The head of our wire stripper runs on for some seconds after the power goes. Its guard must therefore be slow to remove, and only with a tool. One screw does this, and it stays with the guard.

Datum is the outer face of the steel front plate. The plate has a pocket 11 mm across and 2.5 mm deep, and below it an M4 thread, 0.7 mm pitch, through the remaining 7.5 mm. The guard's polycarbonate ear lies on the plate. It is 2.5 mm thick with a 6.6 mm hole. The guard's arch leaves a radius of 6.5 mm round the screw.

Unscrewing must push the guard off against its two magnets. The interlock opens once the guard has moved 1.8 mm, which should take no more than three turns; the guard may come free only after about ten. Screwing in must bring the guard home again. The ear must not stay clamped, as the plastic would creep. We build 1,000 machines a year.

A plain screw would clamp the ear and couldn't push the guard off, so this one is turned from stainless 303 and passivated.

A 6 mm shoulder seats on the steel floor of the pocket. It is 5.2 mm long: 2.5 for the pocket, 2.5 for the ear and 0.2 of play, so no load stays in the plastic. The 9.5 mm head carries the ear inward. A groove 4 mm across and 0.75 wide takes an E-clip behind the ear, which pushes it outward and keeps the screw captive. The clip lies in the pocket, 0.2 mm from the ear.

Backing off takes up that play, then moves the guard: (0.2 + 1.8) / 0.7 = 2.9 turns until the interlock opens. The threaded end is 7.5 mm long, so the guard is held for about ten turns.

A relief 3 mm across under the shoulder lets it seat fully. The head has a 1.5 mm slot for a screwdriver.

The part in CadQuery (millimetres):

```python
"""Guard screw. Origin on the shoulder, which seats on the pocket's floor, 2.5 below the front plate's outer face, and leaves the ear unclamped; z points out of the plate. Head and clip carry the guard in and out with the screw."""

import cadquery as cq

EDGE = 0.5  # broken edges
EAR_T = 2.5
EAR_FLOAT = 0.2
LOCK_HEAD_D, LOCK_HEAD_H, LOCK_SLOT, LOCK_SHOULDER_D = 9.5, 3.5, 1.5, 6
LOCK_THREAD_L, LOCK_RELIEF_D, LOCK_RELIEF_L = 7.5, 3, 1.4
LOCK_POCKET = 2.5
LOCK_SHOULDER_L = LOCK_POCKET + EAR_T + EAR_FLOAT
E_CLIP_BORE = 4
E_CLIP_T = 0.7
E_GROOVE_W = 0.75
E_GROOVE_Z = LOCK_POCKET - EAR_FLOAT - E_CLIP_T  # from the shoulder's seat


def ring(bore, z, width):
    """A cutter that turns the screw down to that diameter, from z upwards."""
    return cq.Workplane("XY", origin=(0, 0, z)).circle(LOCK_HEAD_D).circle(bore / 2).extrude(width)


screw = (
    cq.Workplane("XY")
    .circle(4 / 2)
    .extrude(-LOCK_THREAD_L)
    .faces(">Z")
    .workplane()
    .circle(LOCK_SHOULDER_D / 2)
    .extrude(LOCK_SHOULDER_L)
    .faces(">Z")
    .workplane()
    .circle(LOCK_HEAD_D / 2)
    .extrude(LOCK_HEAD_H)
    .faces("<Z or >Z")
    .edges()
    .chamfer(EDGE)
)
screw = screw.cut(ring(LOCK_RELIEF_D, -LOCK_RELIEF_L, LOCK_RELIEF_L))
screw = screw.cut(ring(E_CLIP_BORE, E_GROOVE_Z, E_GROOVE_W))

slot = cq.Workplane("XY", origin=(0, 0, LOCK_SHOULDER_L + LOCK_HEAD_H - LOCK_SLOT)).box(
    LOCK_HEAD_D + 1, LOCK_SLOT, LOCK_SLOT, centered=(True, True, False)
)
result = screw.cut(slot)
```
